- Holds 10 L of pesticide or fertiliser under a drone's hub, level visible; carries battery and pump.
- Datum: ground under the centre; x forward, z up, mm.
- Four leg clamps: M5 screws at (±41, ±146, 360), seats facing outward and 22 degrees up.
- Battery tray: M4 screws at (-45 ±66, ±55, 407), from above. Pack 200 x 160 mm, 4.2 kg, removed rearward.
- Pump: on a plane rising forward at 47 degrees from (45, 0, 216); M4 screws 72 and 112 up it, ±31 across.
- Filler cap: 80 x 3 thread, mouth at (223, 0, 481), leaning 15 degrees forward.
- Outlet cap: 36 x 3 thread, facing down at (-8, 0, 190).
- Hub underside: z = 551.
- Loads double at 2 g. Sun, knocks.
- 400 a year.

Ten litres, a battery seat and a forward filler in one leakproof shell suit rotational moulding. At 400 a year its mould is far cheaper than a blow mould. HDPE resists the chemicals and lets the level show through.

The wall is 3.5 mm. The trough's floor lies at z = 405.5, and the 10 L mark at 381, so a full load stays below it. The trough is left open at the back, where the pack slides out. The bottom narrows to a 50 mm sump over the outlet, so little liquid is left behind. One flute stiffens each lower flank.

The front slope runs on into the spout, whose mouth is 62 mm wide. Ticks on the left side mark each litre.

Screws through the wall would leak, so all twelve fixings are blind pockets for heat-set inserts. Plastic closes round each one inside. Liquid and pack at 2 g put 2 × 14.2 × 9.81 = 279 N on the four leg clamps' seats, with more on the rear pair, since the pack sits aft.

The model, in build123d:

```python
"""Tank."""

import math
from functools import cache
from build123d import *

def sin(angle):
    return math.sin(math.radians(angle))


def cos(angle):
    return math.cos(math.radians(angle))


def tan(angle):
    return math.tan(math.radians(angle))


SIDES = (1, -1)
CUT = Mode.SUBTRACT
ARM_Z = 578
PLATE_T = 4
HUB_GAP = 46
FLOOR_Z = ARM_Z - HUB_GAP / 2
BELLY_Z = FLOOR_Z - PLATE_T
LEG_TOP, LEG_SPLAY, LEG_RAKE = (53, 91), 22, 1.2
TANK_CLAMP_Z = 368
LEG_TILT = math.degrees(math.acos(cos(LEG_SPLAY) * cos(LEG_RAKE)))
TANK_CLAMP_X = 16
TANK_CLAMP_FOOT = 21
TANK_WALL, CHIN_GAP, TROUGH_GAP = 3.5, 0.8, 1.5  # the inserts' heads hold pump and tray off the skin
TANK_FLOOR, TANK_BELT, TANK_TOP, PUMP_SLOPE, TANK_CHIN = 216, 339, 445, 47, 45
BILGE_Y, TANK_BELLY, TANK_WAIST = 54, (127, 275), (134, 314)  # the lower flank is hollow under the belt, and swells again: y and z
TAIL_X, TAIL_Z, TAIL_LEAN = -203, 344, 24
FLUTE_X, FLUTE_W, FLUTE_DEPTH = 2, 44, 14  # a flute stiffens each lower flank
TROUGH_Z, TROUGH_Y, TROUGH_X = 407, 88, 68  # floor, sides and front of the battery's trough
NECK_LEAN = 15
NECK = Pos(223, 0, 481) * Rot(0, NECK_LEAN, 0)
NECK_THREAD = 80
MOUTH_D = 62
NECK_D = NECK_THREAD - 0.6  # play for two moulded threads
SPOUT_D, SPOUT_TOP = 88, -24


def on_flank(x, z):
    """The upper flanks run parallel to the legs."""
    return x, LEG_TOP[1] + (BELLY_Z - z) * tan(LEG_SPLAY) - TANK_CLAMP_FOOT / cos(LEG_SPLAY), z


def on_chin(y, z):
    """The front slope, which carries the pump."""
    return TANK_CHIN + (z - TANK_FLOOR) / tan(PUMP_SLOPE) - CHIN_GAP / sin(PUMP_SLOPE), y, z


def on_tail(y, z):
    """The panel between the belt and the saddle."""
    return TAIL_X + (z - TAIL_Z) * tan(TAIL_LEAN), y, z


def trough(x):
    return [on_flank(x, TANK_TOP), (x, TROUGH_Y + 2, TANK_TOP), (x, TROUGH_Y, TROUGH_Z - TROUGH_GAP)]


def amidships(x, flute=0):
    return [(x, BILGE_Y - flute / 4, TANK_FLOOR), (x, TANK_BELLY[0] - flute, TANK_BELLY[1] + flute / 2), (x, *TANK_WAIST), on_flank(x, TANK_BELT), *trough(x)]


def oval(front, rear, width):
    """A section of the spout, from its front to its rear, each as x and z from the filler's mouth."""
    (a, b), k = [(NECK * Pos(x, 0, z)).position for x, z in (front, rear)], 1 / cos(90 / len(TANK_BLENDS))
    turns = [(n + 0.5) * 180 / len(TANK_BLENDS) for n in range(len(TANK_BLENDS))]
    return [tuple(a + (b - a) * (1 - k * cos(t)) / 2 + Vector(0, k * sin(t) * width / 2)) for t in turns]


TANK_BLENDS = (8, 18, 10, 6, 7, 6, 4)
TANK_ROWS = [
    (8, [on_tail(60, 363), on_tail(78, 363), on_tail(87, 365), on_tail(91, 369), on_tail(88, 374), on_tail(70, 375), on_tail(40, 375)]),
    (8, [on_tail(82, 344), on_tail(104, 344), on_tail(115, 347), on_tail(121, 355), on_tail(118, 394), on_tail(84, 391), on_tail(44, 389)]),  # tail
    (16, [(-138, 86, 274), (-150, 110, 296), (-162, 124, 324), (-174, 142, 346), (-160, 132, 413), (-157, 102, 406), (-150, 62, 399)]),  # saddle
    (10, [(-70, 50, TANK_FLOOR), (-106, *TANK_BELLY), (-122, *TANK_WAIST), on_flank(-134, TANK_BELT), (-126, 140, TANK_TOP), (-122, 112, TANK_TOP), (-124, TROUGH_Y, TROUGH_Z - TROUGH_GAP)]),  # its horns, behind the legs
    (10, [(-44, BILGE_Y, TANK_FLOOR), (-60, *TANK_BELLY), (-68, *TANK_WAIST), on_flank(-76, TANK_BELT), *trough(-68)]),
    (5, amidships(FLUTE_X - FLUTE_W / 2)),
    (5, amidships(FLUTE_X, FLUTE_DEPTH)),
    (5, amidships(FLUTE_X + FLUTE_W / 2)),
    (7, [on_chin(BILGE_Y, TANK_FLOOR), (62, *TANK_BELLY), (66, *TANK_WAIST), on_flank(72, TANK_BELT), *trough(60)[:2], trough(TROUGH_X)[-1]]),
    (9, [on_chin(56, 256), (88, 106, 284), (96, 123, 314), (102, 143, 340), (88, 105, TANK_TOP), (77, 79, 448), (TROUGH_X + 3, 50, 450)]),  # the trough's front wall
    (16, [on_chin(54, 318), (138, 68, 329), (141, 73, 344), (142, 74, 362), (132, 58, 446), (129, 39, 456), (128, 14, 458)]),  # the spout's root
    (20, [(205, 18, 370), (202, 42, 376), (196, 52, 394), (188, 54, 415), (174, 49, 446), (165, 31, 460), (163, 11, 462)]),
    (20, oval((46, -52), (-47, -28), SPOUT_D + 4)),
    (20, oval((SPOUT_D / 2, SPOUT_TOP), (-SPOUT_D / 2, SPOUT_TOP), SPOUT_D)),
    (20, oval((SPOUT_D / 2 - 8, SPOUT_TOP + 9), (8 - SPOUT_D / 2, SPOUT_TOP + 9), SPOUT_D - 16)),  # its shoulder runs into the neck
]
LITRE_Z, TICK_X, TICK_L, TICK_DEPTH = (262, 283, 300, 314, 327, 338, 349, 359, 370, 381), -26, {5: 16, 10: 24}, 0.4  # a tick for each litre on the left side; the longest is the full mark
SUMP_X = -8
SUMP_D = 50
SUMP_Z = 203
OUTLET_D = 36
OUTLET_Z = 190
DRAIN_D = 20
PUMP_SCREWS = [(x, j * 31) for x in (72, 112) for j in SIDES]
PUMP = Location(Plane((TANK_CHIN, 0, TANK_FLOOR), x_dir=(cos(PUMP_SLOPE), 0, sin(PUMP_SLOPE)), z_dir=(sin(PUMP_SLOPE), 0, -cos(PUMP_SLOPE))))
INSERT = {4: (5.6, 9.5), 5: (6.4, 11)}  # headed heat-set inserts, each in a blind pocket, so that the wall stays whole: its hole and its length
INSERT_HEAD, POCKET_SEAT, POCKET_OVER, POCKET_STOCK = (10, 1.5), 12, 2, 0.3  # a pin cores each pocket and its seat, and a drill sizes it
BATTERY_X = -45
TRAY_SCREWS = [(i * 66, j * 55) for i in SIDES for j in SIDES]


def face(points):
    return Face(Wire.make_polygon(points))


def turn(profile, mode=Mode.ADD, at=Location()):
    """Revolves a profile of (radius, z) about the z of at."""
    revolve(at * face([(r, 0, z) for r, z in profile]), Axis(at), mode=mode)


def rod(start, end, d, mode=Mode.ADD):
    way = Vector(end) - Vector(start)
    add(Solid.make_cylinder(d / 2, way.length, Plane(start, z_dir=way)), mode=mode)


def point(frame, x=0, y=0, z=0):
    return (frame * Pos(x, y, z)).position


def way(frame, x=0, y=0, z=0):
    return (point(frame, x, y, z) - frame.position).normalized()


def leg_way(sx, sy):
    return Vector(sx * sin(LEG_RAKE), sy * sin(LEG_SPLAY) * cos(LEG_RAKE), -cos(LEG_SPLAY) * cos(LEG_RAKE))


def leg_point(sx, sy, z):
    return Vector(sx * LEG_TOP[0], sy * LEG_TOP[1], BELLY_Z) + leg_way(sx, sy) * ((BELLY_Z - z) / cos(LEG_TILT))


def frame_xy(origin, x_dir, toward):
    return Location(Plane(origin, x_dir=x_dir, z_dir=Vector(x_dir).cross(Vector(toward))))


def tank_clamp_frame(sx, sy):
    out = Vector(0, sy * cos(LEG_SPLAY), sin(LEG_SPLAY))
    return frame_xy(leg_point(sx, sy, TANK_CLAMP_Z), out.cross(leg_way(sx, sy)) * (sx * sy), out)


LEGS = [(sx, sy) for sy in SIDES for sx in SIDES]
TANK_INSERTS = ([(tank_clamp_frame(*leg) * Pos(TANK_CLAMP_X, -TANK_CLAMP_FOOT, 0) * Rot(-90, 0, 0), 5) for leg in LEGS]
                + [(PUMP * Pos(x, y, 0), 4) for x, y in PUMP_SCREWS] + [(Pos(BATTERY_X + x, y, TROUGH_Z), 4) for x, y in TRAY_SCREWS])


def faired(corners, blends, closed, steps):
    """Points on a cubic spline that follows a line of corners, and rounds each one over its blend."""
    poles, count = [], len(corners)
    for k in range(count - (not closed)):
        a, b = corners[k], corners[(k + 1) % count]
        poles += [p + (q - p) * min(blend / (q - p).length, 0.25) for p, q, blend in ((a, b, blends[k]), (b, a, blends[(k + 1) % count]))]
    poles = poles[-3:] + poles if closed else [corners[0] * 2 - poles[0], corners[0], *poles, corners[-1], corners[-1] * 2 - poles[-1]]
    points = [(a * (1 - t) ** 3 + b * (4 - 3 * t * t * (2 - t)) + c * (4 - 3 * (1 - t) ** 2 * (1 + t)) + d * t ** 3) / 6
              for a, b, c, d in zip(poles, poles[1:], poles[2:], poles[3:]) for t in (n / steps for n in range(steps))]
    return points if closed else points + [corners[-1]]


@cache
def tank_rings(steps):
    """The skin as rings of points, from the tail to the filler."""
    rings = [faired([Vector(x, j * y, z) for j in SIDES for x, y, z in corners[::j]], TANK_BLENDS + TANK_BLENDS[::-1], True, 2) for _, corners in TANK_ROWS]
    return list(zip(*[faired(line, [blend for blend, _ in TANK_ROWS], False, steps) for line in zip(*rings)]))


def tank_skin(wall=0.0, steps=4):
    """Body and spout, lofted band by band; with wall, that far inside the skin."""
    rings, wires = tank_rings(steps), []
    for k, ring in enumerate(rings):
        points = []
        for n, p in enumerate(ring):
            along = rings[k + 1][n] - rings[max(k - 1, 0)][n] if k + 1 < len(rings) else way(NECK, z=1)
            points.append(p + along.cross(ring[(n + 1) % len(ring)] - ring[n - 1]).normalized() * wall)
        wires.append(Wire([Edge.make_spline(points, periodic=True, parameters=list(range(len(ring) + 1)))]))
    bands = [Shell.make_loft(wires[k:k + steps + 1]).face() for k in range(0, len(wires) - 1, steps)]
    return Solid(Shell([Face(wires[0]), *bands, Face(wires[-1])]))


def tank_body(wall=0.0):
    """The tank's outside, or with wall the room in it."""
    w, lip = wall, 2 - wall / 7
    with BuildPart() as part:
        add(tank_skin(w))
        turn([(0, SPOUT_TOP + 2), (NECK_D / 2 - w, SPOUT_TOP + 2), (NECK_D / 2 - w, -lip - w), (NECK_D / 2 - lip - w, -w), (0, -w)], at=NECK)
        turn([(0, TANK_FLOOR + 6), (SUMP_D / 2 + 4 - w * 1.1, TANK_FLOOR + 6), (SUMP_D / 2 - 3 - w * 0.8, SUMP_Z + 3 + w * 0.6), (OUTLET_D / 2 - w, SUMP_Z - 1 + w * 0.4),
              (OUTLET_D / 2 - w, OUTLET_Z + lip + w), (OUTLET_D / 2 - lip - w, OUTLET_Z + w), (0, OUTLET_Z + w)], at=Pos(SUMP_X, 0, 0))
    return part.part


def pocket_depth(size):
    return INSERT[size][1] + POCKET_OVER


def insert_pocket(size, stock):
    """The seat for the head and the hole under it; the insert's face lies at z = 0."""
    r, seat, floor = (INSERT[size][0] - stock) / 2, -INSERT_HEAD[1], -pocket_depth(size)
    with BuildPart() as part:
        turn([(0, 1), (POCKET_SEAT / 2 + 3, 1), (POCKET_SEAT / 2, seat), (r, seat), (r, floor), (0, floor - r / tan(59))])
    return part.part


def insert_boss(size):
    """The wall melts on round each core pin too, and closes the pocket in."""
    r, root, floor = (INSERT[size][0] - POCKET_STOCK) / 2, -INSERT_HEAD[1] - TANK_WALL - 1, -pocket_depth(size)
    with BuildPart() as part:
        turn([(0, root + 3), (r + 2 * TANK_WALL, root + 3), (r + TANK_WALL, root), (r + TANK_WALL, floor - TANK_WALL * tan(59 / 2)), (0, floor - r / tan(59) - TANK_WALL / sin(59))])
        fillet(part.edges().filter_by(GeomType.CIRCLE).sort_by(Axis.Z)[0], TANK_WALL)
    return part.part


def litre_ticks(body):
    ticks = []
    for litres, z in enumerate(LITRE_Z, 1):
        on, out = max(body.find_intersection_points(Axis((TICK_X, 0, z), (0, 1, 0))), key=lambda hit: hit[0].Y)
        length = TICK_L.get(litres, 8)
        ticks.append(Solid.make_cylinder(1, length, Plane(on + out * (1 - TICK_DEPTH) - Vector(length / 2, 0), z_dir=(1, 0, 0))))
    return ticks


def tank_outside(stock=0.0):
    """With stock, as the mould and its core pins form it."""
    body, pockets = tank_body(), [at * insert_pocket(size, stock) for at, size in TANK_INSERTS]
    with BuildPart() as part:
        add(body)
        add(pockets + litre_ticks(body), mode=CUT)
    return part.part


def tank_room():
    room, bosses = tank_body(TANK_WALL), [at * insert_boss(size) for at, size in TANK_INSERTS]
    with BuildPart() as part:
        add(room)
        add(bosses, mode=CUT)
        rod(point(NECK), point(NECK, z=-TANK_WALL - 1), MOUTH_D)
        rod((SUMP_X, 0, OUTLET_Z), (SUMP_X, 0, OUTLET_Z + TANK_WALL + 1), DRAIN_D)
    return part.part


@cache
def make_tank():
    """The outer and the inner skin, knitted together at the filler and at the drain."""
    skins = [tank_outside().faces(), tank_room().faces()]
    ends, mouths = [[skin.filter_by(GeomType.PLANE).sort_by_distance(p)[0] for p in (point(NECK), (SUMP_X, 0, OUTLET_Z))] for skin in skins]
    rims = [Face(end.outer_wire(), [mouth.outer_wire()]) for end, mouth in zip(ends, mouths)]
    with BuildPart() as part:
        add(Solid(Shell([face for skin in skins for face in skin if face not in ends + mouths] + rims)))
    return part.part


result = make_tank()
```
